This part carries a servo motor's rear bearing, encoder and connectors. Zero is its seat on the housing, plus is rearward, and angles are seen from the rear.

- Housing: 130 H7 bore, 8 mm deep; M6 threads on a 142 mm circle at 30°, 150°, 210° and 330°.
- Bearing: 52 × 15 mm, from -17 to -2. It carries 250 N, must slide but not creep, and has a 2.4 mm high spring behind it.
- Encoder: its ring expands in a 65 mm bore from 9 to 20.
- Cover: seats at 43, spigot 111.95 × 7 mm, four M4 screws on a 125 mm circle on the diagonals.
- Connectors: 70 mm above the axis, centred at 23. Power is 17.5 mm left, 40 mm square, M4 at 32 mm pitch; signal is 22 mm right, 28 mm square, M3 at 22.6 mm.

Winding leads go to power, the encoder's to signal; earth ends here. The leads to power pass a silicone grommet in the pad, 22.2 mm wide, whose 24.5 × 2 mm flange is squeezed under the connector. IP65, 120 °C, 4,000 a year.

Hubs on both sides of a web, a drum and a connector pad would waste much metal if cut from solid, so this is a gravity die casting in A356. It parts at the housing seat, and the critical faces get 1.2 mm of stock.

The bearing sits in an H6 bore so that it can slide. An O-ring in a groove in that bore keeps the outer ring from creeping when the aluminium grows. The bore's floor at 0.4 mm leaves the spring its 2.4 mm.

The encoder's bore lies in a separate hub on the other side of the web. Two windows, 26 × 12 mm, let the leads through. The pad is 78 mm wide; the two connector bases span 73.5 mm with 5.5 mm between them. A raised boss inside takes an M4 earth screw. The drum's wall is 3.5 mm beside the cover's 112 mm seat, and four ears outside it carry the cover's screws.

CAD program (build123d, mm):

```python
"""Rear shield."""

from functools import cache
from math import cos, radians, sin, tan
from build123d import *

FRAME = 140
LEAD_IN = 0.5
STOCK = 1.2
DRAFT = 1.5
CAST_FILLET = 1.5
CLEARANCE = {4: 4.5, 5: 5.5, 6: 6.6}
TAP_DRILL = {3: 2.5, 4: 3.3, 5: 4.2, 6: 5, 12: 10.2}
PITCH = {3: 0.5, 4: 0.7, 5: 0.8, 6: 1, 12: 1.75}
DRILL_POINT = 140
FLANGE_T = 17
TIE_CIRCLE, TIE_SPREAD, TIE_THREAD = 142, 15, 6
SPIGOT_D, SPIGOT_BORE, SPIGOT_L, SPIGOT_PLAY = 130, 120, 7, 0.05
GROOVE_DEPTH = 1.6
GROOVE_W = 2.65
GROOVE_FROM = 2
HOUSING_L = 231
SHIELD_AT = FLANGE_T + HOUSING_L
FLAT_W = 91
CHANNEL_R = 12
PLATE_T, SHIELD_L = 7, 43
DRUM_D = 119
PAD_W = 78
FIN_T, FIN_PITCH, FIN_L = 3, 12, 33
EAR_CIRCLE, EAR_D, COVER_THREAD = 125, 10, 4
COVER_TAPPED = 9
ROOM_D, COVER_SEAT_DEPTH = 110, 8
REAR_HUB_D, REAR_HUB_L, SPRING_FLOOR, WEB_BORE = 63, 18, 0.4, 40
ENCODER_HUB_D, ENCODER_HUB_END = 72, 21
WINDOW_CIRCLE, WINDOW_L, WINDOW_W, PHASE_ANGLE, SENSOR_ANGLE = 90, 26, 12, 115, 285
SHIELD_BORE, SHIELD_SEAT = 11, 6  # spot faces of the shield's screws
EARTH_CIRCLE, EARTH_ANGLE, EARTH_BOSS, EARTH_SEAT, EARTH_THREAD, EARTH_TAPPED = 96, 150, 10, 25, 4, 9
COVER_SPIGOT_D = ROOM_D + 2
REAR_D = 52
CREEP_RING_AT, CREEP_GROOVE_DEPTH = 241, 1.7  # an O-ring round the rear bearing keeps its outer ring from creeping, and lets it slide with 40 N
GROMMET_FLANGE_D = 25
GROMMET_SEAT = 1.7
COUPLING_D = 65
SWIVEL_AT = 271
WAY_DEPTH = 26  # of the leads' ways through the pad
POWER_X = 17.5
POWER_HOLES = 32
POWER_THREAD = 4
POWER_TAPPED = 8
POWER_WAY = 22
SIGNAL_X = -22
SIGNAL_HOLES = 22.6
SIGNAL_THREAD = 3
SIGNAL_TAPPED = 7
SIGNAL_WAY = 15
BASE = (Align.CENTER, Align.CENTER, Align.MIN)
TOP = (Align.CENTER, Align.CENTER, Align.MAX)


def polar(radius, angle):
    return radius * cos(radians(angle)), radius * sin(radians(angle))


def lean(depth, draft=DRAFT):
    """What a drafted wall loses over this depth."""
    return depth * tan(radians(draft))


DIAGONALS = (45, 135, 225, 315)
EAR_SPOTS = [polar(EAR_CIRCLE / 2, a) for a in DIAGONALS]
TIE_SPOTS = [polar(TIE_CIRCLE / 2, a + side * TIE_SPREAD) for a in DIAGONALS for side in (-1, 1)]
SHIELD_SPOTS = [(x, y) for x, y in TIE_SPOTS if abs(x) > abs(y)]
EARTH_SPOT = polar(EARTH_CIRCLE / 2, EARTH_ANGLE)


def square_spots(pitch):
    return [(sx * pitch / 2, sy * pitch / 2) for sx, sy in ((1, 1), (-1, 1), (-1, -1), (1, -1))]


def pad_spots(x, pitch=None):
    """A connector's centre, or its four screws, on the shield's pad: (x, z) of the shield."""
    return [(-x + u, SWIVEL_AT - SHIELD_AT + v) for u, v in (square_spots(pitch) if pitch else [(0, 0)])]


def outline(points, plane=Plane.XY):
    """A closed sketch through (u, v) or (u, v, radius) corners."""
    with BuildSketch() as sketch:
        Polygon(*[p[:2] for p in points], align=None)
        for u, v, *radius in points:
            if radius:
                fillet(sketch.vertices().sort_by_distance((u, v, 0))[0], radius[0])
    return plane * sketch.sketch


def half_section(points):
    """The (radius, z) section of a round shape."""
    return outline(points, Plane.XZ)


def drilled(thread, tapped):
    """Full-diameter depth of the tap drill: the tap runs 1.5 pitches past the thread and keeps clear of the floor."""
    return tapped + 3 * PITCH[thread]


def point(diameter):
    return diameter / 2 / tan(radians(DRILL_POINT / 2))


@cache
def tapped_hole(thread, tapped):
    """The room of a blind tapped hole with a countersunk mouth, from z = 0 down."""
    r, core, deep = thread / 2, TAP_DRILL[thread] / 2, drilled(thread, tapped)
    with BuildPart() as hole:
        revolve(half_section([(0, 0), (r + LEAD_IN, 0), (r, -LEAD_IN), (r, -tapped), (core, -tapped), (core, -deep), (0, -deep - point(2 * core))]),
                Axis.Z)
    return hole.part


def facing_front(z):
    """A work plane at z that faces the front; what is extruded from it runs toward the front."""
    return Plane((0, 0, z), x_dir=(1, 0, 0), z_dir=(0, 0, -1))


def mirrored(spots):
    """The shield's (x, z) spots as they lie on the pad's plane, whose y runs toward the front."""
    return [(x, -y) for x, y in spots]


def spigot(diameter, seat, way):
    """A spigot's outline from its tip to its seat at z = seat, without the groove; it points along way."""
    r, tip = (diameter - SPIGOT_PLAY) / 2, seat + way * SPIGOT_L
    return [(r - LEAD_IN, tip), (r, tip - way * LEAD_IN), (r, seat)]


def groove_middle(seat, way):
    return seat + way * (GROOVE_FROM + GROOVE_W / 2)


def ring_groove(diameter, seat, way):
    middle, root = groove_middle(seat, way), diameter / 2 - GROOVE_DEPTH
    return half_section([(root, middle - GROOVE_W / 2), (diameter / 2, middle - GROOVE_W / 2), (diameter / 2, middle + GROOVE_W / 2),
                         (root, middle + GROOVE_W / 2)])


def beyond(contour, r=None, z=None):
    """The section of what turning takes off: a contour, closed by way of a radius or a face that lies in the air."""
    (r0, z0), (r1, z1) = contour[0], contour[-1]
    way_back = [(r, z1), (r, z0)] if z is None else [(r1, z), (r0, z)]
    return half_section(contour + way_back)


SWING = FRAME * 0.7  # a radius clear of the corners
SHIELD_FACE = [(SPIGOT_BORE / 2 - 1, -SPIGOT_L), *spigot(SPIGOT_D, 0, -1), (SWING, 0)]
REAR_SEAT = [(REAR_HUB_D / 2 + 1, -REAR_HUB_L), (REAR_D / 2 + 1, -REAR_HUB_L), (REAR_D / 2, 1 - REAR_HUB_L), (REAR_D / 2, SPRING_FLOOR),
             (WEB_BORE / 2 - 1, SPRING_FLOOR)]
CREEP_GROOVE = [CREEP_RING_AT - SHIELD_AT + side * GROOVE_W / 2 for side in (-1, 1)]
COVER_SEAT = [(SWING, SHIELD_L), (COVER_SPIGOT_D / 2 + LEAD_IN, SHIELD_L), (COVER_SPIGOT_D / 2, SHIELD_L - 2 * LEAD_IN),
              (COVER_SPIGOT_D / 2, SHIELD_L - COVER_SEAT_DEPTH), (ROOM_D / 2 - 1, SHIELD_L - COVER_SEAT_DEPTH)]
ENCODER_SEAT = [(COUPLING_D / 2 + LEAD_IN, ENCODER_HUB_END), (COUPLING_D / 2, ENCODER_HUB_END - LEAD_IN), (COUPLING_D / 2, PLATE_T + LEAD_IN),
                (COUPLING_D / 2 - 3, PLATE_T + LEAD_IN)]


def cross_outline(edge):
    """The body's outline: a square with a rounded channel in each corner for the mounting bolts."""
    a, b = FRAME / 2, FLAT_W / 2
    corner = [(a, b, edge), (b, b, CHANNEL_R), (b, a, edge)]
    return outline([(x * c - y * s, x * s + y * c, r) for c, s in ((1, 0), (0, 1), (-1, 0), (0, -1)) for x, y, r in corner])


def shield_casting():
    """The rear shield as it leaves the die, which parts at the seat on the housing."""
    end, rim, spig = SHIELD_L + STOCK, SPIGOT_BORE / 2, SPIGOT_D / 2 + STOCK
    hub, seat, nose, tip = REAR_HUB_D / 2, REAR_D / 2 - STOCK, -REAR_HUB_L - STOCK, -SPIGOT_L - STOCK
    ring, socket, foot, apron = ENCODER_HUB_D / 2, COUPLING_D / 2 - STOCK, lean(SHIELD_L - PLATE_T), SPIGOT_D / 2 + 3.5
    boss = EARTH_BOSS / 2 + lean(EARTH_SEAT - PLATE_T, 3)
    with BuildPart() as casting:
        extrude(Plane.XY.offset(-STOCK) * cross_outline(2), PLATE_T + STOCK, dir=(0, 0, 1), taper=DRAFT)
        revolve(half_section([(0, 0), (apron, 0), (apron, PLATE_T), (DRUM_D / 2 + foot, PLATE_T, CAST_FILLET), (DRUM_D / 2 - lean(STOCK), end),
                              (0, end)]), Axis.Z)
        with BuildSketch(Plane.XY.offset(PLATE_T)):
            with Locations(*EAR_SPOTS[2:]):
                Circle(EAR_D / 2 + foot)
            # The upper ears run into the pad
            SlotCenterPoint((0, EAR_SPOTS[0][1]), EAR_SPOTS[0], EAR_D + 2 * foot)
        extrude(amount=end - PLATE_T, taper=DRAFT)
        with BuildSketch(Plane.XY.offset(PLATE_T)):
            with GridLocations(FRAME - 12, FIN_PITCH, 2, 2):
                Rectangle(12 - 2 * lean(PLATE_T + STOCK), FIN_T + 2 * lean(FIN_L - PLATE_T))
        extrude(amount=FIN_L - PLATE_T, taper=DRAFT)
        fillet(casting.edges(Select.NEW), CAST_FILLET)
        with BuildSketch(Plane.XY.offset(-STOCK)):
            with Locations((0, FRAME / 2 + STOCK + lean(SHIELD_L))):
                Rectangle(PAD_W + 2 * lean(SHIELD_L), FRAME / 4, align=(Align.CENTER, Align.MAX))
        extrude(amount=end + STOCK, taper=DRAFT)
        # The encoder's room, with the hub of its coupling
        revolve(half_section([
            (0, -STOCK), (WEB_BORE / 2, -STOCK), (WEB_BORE / 2 + lean(PLATE_T, 3), PLATE_T),
            (socket - lean(ENCODER_HUB_END - PLATE_T, 3), PLATE_T, 1), (socket, ENCODER_HUB_END), (ring, ENCODER_HUB_END),
            (ring + lean(ENCODER_HUB_END - PLATE_T, 3), PLATE_T, CAST_FILLET), (ROOM_D / 2 - lean(end - PLATE_T, 2), PLATE_T, CAST_FILLET),
            (ROOM_D / 2, end), (0, end)]), Axis.Z, mode=Mode.SUBTRACT)
        revolve(half_section([(seat, nose), (hub, nose), (hub + lean(REAR_HUB_L, 3), -STOCK, 2 * CAST_FILLET),
                              (rim - lean(SPIGOT_L, 3), -STOCK, CAST_FILLET), (rim, tip), (spig, tip), (spig + lean(SPIGOT_L), -STOCK, CAST_FILLET),
                              (apron, -STOCK), (apron, 1), (seat - 3, 1), (seat - 3, -STOCK), (seat - lean(REAR_HUB_L, 2), -STOCK, 1)]), Axis.Z)
        with BuildSketch(Plane.XY.offset(PLATE_T)):
            with Locations(Rot(Z=EARTH_ANGLE) * Pos(EARTH_CIRCLE / 2, 0)):
                Circle(boss)
                Rectangle(EARTH_BOSS, 2 * boss, align=(Align.MIN, Align.CENTER))
        extrude(amount=EARTH_SEAT + STOCK - PLATE_T, taper=2 * DRAFT)
        with BuildSketch(facing_front(PLATE_T)):
            for angle in (PHASE_ANGLE, SENSOR_ANGLE):
                with Locations(Rot(Z=-angle) * Pos(WINDOW_CIRCLE / 2, 0)):
                    RectangleRounded(WINDOW_W, WINDOW_L, 3)
        extrude(amount=PLATE_T + STOCK, taper=2 * DRAFT, mode=Mode.SUBTRACT)
    return casting.part


pad = Plane((0, FRAME / 2, 0), x_dir=(1, 0, 0), z_dir=(0, 1, 0))
with BuildPart() as shield:
    add(shield_casting())
    revolve(beyond(SHIELD_FACE, z=-REAR_HUB_L), Axis.Z, mode=Mode.SUBTRACT)
    revolve(beyond(REAR_SEAT, z=-2 * REAR_HUB_L), Axis.Z, mode=Mode.SUBTRACT)
    revolve(beyond([(REAR_D / 2 + CREEP_GROOVE_DEPTH, z) for z in CREEP_GROOVE], r=0), Axis.Z, mode=Mode.SUBTRACT)
    revolve(ring_groove(SPIGOT_D, 0, -1), Axis.Z, mode=Mode.SUBTRACT)
    revolve(beyond(COVER_SEAT, z=2 * SHIELD_L), Axis.Z, mode=Mode.SUBTRACT)
    revolve(beyond(ENCODER_SEAT, r=0), Axis.Z, mode=Mode.SUBTRACT)
    with Locations(pad):
        Box(FRAME, 3 * SHIELD_L, PLATE_T, align=BASE, mode=Mode.SUBTRACT)
    for x, way, holes, thread, tapped in ((POWER_X, POWER_WAY, POWER_HOLES, POWER_THREAD, POWER_TAPPED),
                                          (SIGNAL_X, SIGNAL_WAY, SIGNAL_HOLES, SIGNAL_THREAD, SIGNAL_TAPPED)):
        with Locations(pad), Locations(*mirrored(pad_spots(x))):
            Cylinder(way / 2, WAY_DEPTH, align=TOP, mode=Mode.SUBTRACT)
        with Locations(pad), Locations(*mirrored(pad_spots(x, holes))):
            add(tapped_hole(thread, tapped), mode=Mode.SUBTRACT)
    with Locations(pad), Locations(*mirrored(pad_spots(POWER_X))):
        Cylinder(GROMMET_FLANGE_D / 2, GROMMET_SEAT, align=TOP, mode=Mode.SUBTRACT)
    with Locations(*SHIELD_SPOTS):
        Cylinder(CLEARANCE[TIE_THREAD] / 2, PLATE_T, align=BASE, mode=Mode.SUBTRACT)
        with Locations((0, 0, SHIELD_SEAT)):
            Cylinder(SHIELD_BORE / 2, SHIELD_L, align=BASE, mode=Mode.SUBTRACT)
    with Locations((0, 0, SHIELD_L)), Locations(*EAR_SPOTS):
        add(tapped_hole(COVER_THREAD, COVER_TAPPED), mode=Mode.SUBTRACT)
    with Locations((*EARTH_SPOT, EARTH_SEAT)):
        Cylinder(EARTH_BOSS / 2 + LEAD_IN, 2 * STOCK, align=BASE, mode=Mode.SUBTRACT)
        add(tapped_hole(EARTH_THREAD, EARTH_TAPPED), mode=Mode.SUBTRACT)

result = shield.part
```
